- Holds a drone's swinging wash nozzle and the servo that swings it.
- Datum: the swing pivot on this part's front face; x to the side, z up.
- Pivot: shoulder screw with M6 thread and nut.
- Servo: axis at x = -118, z = -20; body 40 × 20 mm, from x = -128 to -88; M3 screws at x = -132 and -84, 5 mm above and below its axis.
- Carrier: a shelf behind, sloping 15.5° down to the rear. It meets the plane 3 mm behind the front face at z = 24.7. M4 holes at x = -112 and -10, 25 mm behind that line.
- A guide on the nozzle arm straddles the lower edge, with a 3.6 mm slot that reaches up to z = -52.5 and has its floor at z = -71.
- Two cable tie mounts, screwed from the front.
- Loads: 26 N upward from the jet; servo peak 3.4 N m on a 24 mm horn.
- Spray, outdoors. 120 a year.

Pivot and servo belong on one flat plate, because the link between them pushes hard and that force then closes within the plate. It is 3.4 / 0.024 = 142 N where the link stands square to the horn, and up to 3.4 / 0.013, or about 260 N, with the horn turned 48° to the end of its swing, where the link passes only 13 mm from the servo's axis. Sheet 5052 bends without cracking and stands spray. Laser cutting and one bend make the part whole.

I use 3.04 mm sheet, which leaves the guide's 3.6 mm slot about 0.3 mm a side. The plate runs from x = -144 to 24, enough for the servo's screws on one side and the pivot on the other. Its lower edge is at z = -60, so the guide overlaps it by 7.5 mm and catches knocks on the nozzle.

The top is bent back by 105.5°, so the flange lies flat on the sloping shelf and hangs from it by two bolts. The servo's cut-out is 40.6 × 20.6 mm, or 0.3 mm a side. The pivot's hole is 6.2 mm. Two 4.5 mm holes take the tie mounts, and there is one more at x = -137, z = 4.

The model, in CadQuery:

```python
"""Nozzle plate."""

import math
import cadquery as cq

SIDES = (-1, 1)
CLEAR = {3: 3.4, 4: 4.5, 5: 5.5, 6: 6.6, 8: 9}  # ISO 273 clearance holes
FRAME_Z = 550
BEAM_H = 60
BEAM_TOP = BEAM_H / 2
CROSS_Y = -327
SHEET = 3.04
GUSSET_TOP = BEAM_TOP + SHEET
LEG_D = 32
SPLAY = 9.7
RAKE = 15.5
LEG_BOLT_R = 19
ANGLE_Z = 428
ANGLE_W = 35
ANGLE_T = 3
LEG_SPLAY, LEG_SLOPE = math.tan(math.radians(SPLAY)), math.tan(math.radians(RAKE))
HEAD_AT = (14, -405, 405)  # the nozzle's pivot, on the face of its plate
HEAD_PLATE, HEAD_BOLT_X, HEAD_HOLE, TIE_MOUNTS = (-144, 24, -60), (-112, -10), (-137, 4), ((-128, -51), (-30, 3))
SERVO_AT = (-118, -20)
SERVO_SCREWS = [(x, side * 5) for x in (-14, 34) for side in SIDES]  # standard servo, 48 x 10

LEG_Y = (
    CROSS_Y
    + LEG_BOLT_R * LEG_SPLAY / math.hypot(LEG_SLOPE, LEG_SPLAY)
    - (FRAME_Z - GUSSET_TOP - ANGLE_Z) * LEG_SLOPE
)
# Midway between a pair of legs, on their front side, raked with them
ANGLE_BAR = cq.Location((0, LEG_Y, ANGLE_Z), (1, 0, 0), -RAKE) * cq.Location((0, -LEG_D / 2, 0))
# the top of the angle's forward flange
SHELF = ANGLE_BAR * cq.Location((0, -ANGLE_W / 2, ANGLE_T - ANGLE_W / 2))
shelf = cq.Plane(cq.Location(HEAD_AT).inverse * SHELF)

# The inner face of the plate meets the shelf at the corner; the bend starts below it
HEAD_CORNER = shelf.origin.z + (shelf.origin.y - SHEET) * shelf.zDir.y / shelf.zDir.z
FOLD_Z = HEAD_CORNER - SHEET * math.tan(math.radians(45 + RAKE / 2))
FOLD_ANGLE = 90 + RAKE

(left, right, low), (x, z) = HEAD_PLATE, SERVO_AT
width, middle = right - left, (left + right) / 2

base = (
    cq.Workplane("XY")
    .box(width, SHEET, FOLD_Z - low, centered=False)
    .translate((left, 0, low))
    .edges("|Y")
    .edges("<Z")
    .fillet(3)
)

# Bend with an inside radius of one sheet thickness
bend = (
    cq.Workplane(cq.Plane(origin=(0, 0, FOLD_Z), xDir=(-1, 0, 0), normal=(0, 0, -1)))
    .moveTo(-middle, SHEET / 2)
    .rect(width, SHEET)
    .revolve(FOLD_ANGLE, (0, 2 * SHEET, 0), (1, 2 * SHEET, 0))
)

# The outer face of the bent flange, with y = 0 where the bend ends
fold = cq.Plane(origin=(0, 0, FOLD_Z), xDir=(-1, 0, 0), normal=(0, 1, 0))
flange_plane = cq.Plane(
    cq.Location(fold)
    * cq.Location((0, 0, 2 * SHEET), (1, 0, 0), FOLD_ANGLE)
    * cq.Location((0, 0, -2 * SHEET))
)
flange = (
    cq.Workplane(flange_plane)
    .moveTo(-middle, 29 / 2)
    .rect(width, 29)
    .extrude(SHEET)
    .edges(cq.selectors.ParallelDirSelector(flange_plane.zDir))
    .edges(">Y")
    .fillet(3)
)

plate = base.union(bend).union(flange)

# Servo opening and its screws
plate = plate.cut(
    cq.Workplane("XZ")
    .moveTo(x + 10, z)
    .rect(40.6, 20.6)
    .extrude(-SHEET)
    .edges("|Y")
    .fillet(1)
)
plate = plate.cut(
    cq.Workplane("XZ")
    .pushPoints([(x + dx, z + dz) for dx, dz in SERVO_SCREWS])
    .circle(CLEAR[3] / 2)
    .extrude(-SHEET)
)

# Pivot, head hole and tie mounts
plate = plate.cut(cq.Workplane("XZ").circle(6.2 / 2).extrude(-SHEET))
plate = plate.cut(
    cq.Workplane("XZ")
    .pushPoints([HEAD_HOLE, *TIE_MOUNTS])
    .circle(CLEAR[4] / 2)
    .extrude(-SHEET)
)

# Bolts down into the shelf
plate = plate.cut(
    cq.Workplane(shelf)
    .pushPoints([(HEAD_AT[0] + bolt, 0) for bolt in HEAD_BOLT_X])
    .circle(CLEAR[4] / 2)
    .extrude(SHEET)
)

result = plate
```
